This plate carries one swinging fork and its air cylinder, and slides 50 mm inward to suit the bag. Measured outward from the fork's shaft, which lies 53 mm below the plate: two bearing blocks sit underneath, 126 mm either side of the middle, each with M8 at ±40 and 6 mm dowels at ±22. The cylinder's two trunnion blocks stand on top at 134, with M6 at ±12, 33.5 mm off the middle. A lever 24 mm thick, with a 27 mm hub radius, rises from the shaft and swings from 42.5° inward to 7.5° outward; its clevis pin is 37 mm long. Rubber buffers with M6 studs go below at 65, ±165 mm off the middle. M8 screws fixed in two beams, ±180 mm off the middle, stand at −120 and +90 in the outer position. Two cable clamps go on top, each with one M4: at 20, 77 mm off the middle, and at −99, 40 mm off it on the other side. The same plate serves left and right, where the clamps are mirrored. Side walls are 400 mm apart. The cylinder pulls up to 1,500 N. Make 200 a year.

Most of the work is outline, window and slots, so I laser-cut it from 12 mm 6061 and mill only the dowel holes and their slots. It measures 300 × 397 mm, which leaves 1.5 mm to each side wall, and the inner corners are rounded to lead it in.

The lever passes through a window of 141 × 54 mm. Its hub side comes within about 3 mm of the outer end when the fork is shut.

Four slots, 58.2 × 9 mm, give an M8 screw 50 mm of travel and stop it at both ends. Each bearing block gets one round dowel hole and one slot, so small spacing errors don't bind. The trunnion screws are countersunk from below.

The cylinder's pull bends the plate beside the window with about 91 N m. Some 327 mm of width is left there, so the stress is 12 MPa. Small threads for cable clamps complete it, and it is anodised.

CAD program (CadQuery, mm):

```python
"""Base plate. x runs outward, with the fork's shaft at x = 270; the underside lies on z = 0."""

import cadquery as cq

CLEAR = {3: 3.4, 4: 4.5, 6: 6.6, 8: 9, 10: 11}  # ISO 273 medium
COUNTERSINK = 13.44  # ISO 10642 M6
LEAD_IN = 0.5
FIT = 0.02
BOX_W = 436
PLATE = 18
INNER_Y = BOX_W / 2 - PLATE
PROFILE = 40
BEAM_L, BASE_T = 850, 12
BEAM_Y = INNER_Y - PROFILE / 2
SADDLE_AT = (290, 54)
CROSS_SADDLE_AT = (148, -40)
SADDLE_EAR = (23, 3)
SHAFT_X = 270
WIDTH_TRAVEL = 50
BASE_L, BASE_WINDOW, BASE_WINDOW_W = 300, (168, 309), 54
BASE_GAP, BASE_CORNER = 1.5, 5  # its play to each side plate, and the corners that lead it in
CLAMP_X = (150, 360)
BLOCK_Y = 142
BLOCK_T = 32
BLOCK_SCREW_X = 40
BLOCK_DOWEL_X = 22
BLOCK_DOWEL = 6
DOWEL_SLOT = 10
ARM_Y = 165
BUFFER_X = 335
TRUNNION_X = 404
CHEEK_Y = 27.5
CHEEK_T = 12
CHEEK_SCREW_X = 12
BOTH = (1, -1)

BLOCK_MID = BLOCK_Y - BLOCK_T / 2
BASE_BLOCK_HOLES = [(SHAFT_X + a * BLOCK_SCREW_X, b * BLOCK_MID) for b in BOTH for a in BOTH]
BASE_DOWEL_HOLES, BASE_DOWEL_SLOTS = ([(SHAFT_X + a * BLOCK_DOWEL_X, b * BLOCK_MID) for b in BOTH] for a in BOTH)  # a hole and a slot for each block
BASE_CHEEK_HOLES = [(TRUNNION_X + a * CHEEK_SCREW_X, b * (CHEEK_Y + CHEEK_T / 2)) for b in BOTH for a in BOTH]
BASE_BUFFER_HOLES = [(BUFFER_X, b * ARM_Y) for b in BOTH]
BASE_SADDLE_HOLES = [(x, b * y) for x, y in ((SADDLE_AT[0], SADDLE_AT[1] + SADDLE_EAR[0]), (CROSS_SADDLE_AT[0] + SADDLE_EAR[0], CROSS_SADDLE_AT[1])) for b in BOTH]  # for either hand
BASE_CLAMPS = [(x, b * BEAM_Y) for b in BOTH for x in CLAMP_X]
BASE_DOWEL = BLOCK_DOWEL + 2 * FIT
BASE_DOWEL_DEPTH = 8.5

window = (
    cq.Workplane("XY")
    .center(sum(BASE_WINDOW) / 2, 0)
    .rect(BASE_WINDOW[1] - BASE_WINDOW[0], BASE_WINDOW_W)
    .extrude(BASE_T)
    .edges("|Z")
    .fillet(3)
)

clamp_slots = (
    cq.Workplane("XY")
    .pushPoints([(x + WIDTH_TRAVEL / 2, y) for x, y in BASE_CLAMPS])
    .slot2D(WIDTH_TRAVEL + 8.2, CLEAR[8])  # the ends of these slots stop the width setting
    .extrude(BASE_T)
)

plate = (
    cq.Workplane("XY")
    .center((BEAM_L - BASE_L) / 2, 0)
    .rect(BASE_L, 2 * (INNER_Y - BASE_GAP))
    .extrude(BASE_T)
    .edges("|Z and <X")
    .fillet(BASE_CORNER)
    .cut(window)
    .cut(clamp_slots)
)

# all holes start from the underside
result = (
    plate.faces("<Z")
    .workplane(origin=(0, 0, 0))
    .pushPoints(BASE_BLOCK_HOLES)
    .hole(8)
    .pushPoints(BASE_BUFFER_HOLES)
    .hole(6)
    .pushPoints(BASE_SADDLE_HOLES)
    .hole(4)
    .pushPoints(BASE_DOWEL_HOLES)
    .cskHole(BASE_DOWEL, BASE_DOWEL + 2 * LEAD_IN, 90, depth=BASE_DOWEL_DEPTH)
    .pushPoints(BASE_DOWEL_SLOTS)
    .slot2D(DOWEL_SLOT, BASE_DOWEL)
    .cutBlind(-BASE_DOWEL_DEPTH)
    .pushPoints(BASE_CHEEK_HOLES)
    .cskHole(CLEAR[6], COUNTERSINK, 90)
)
```
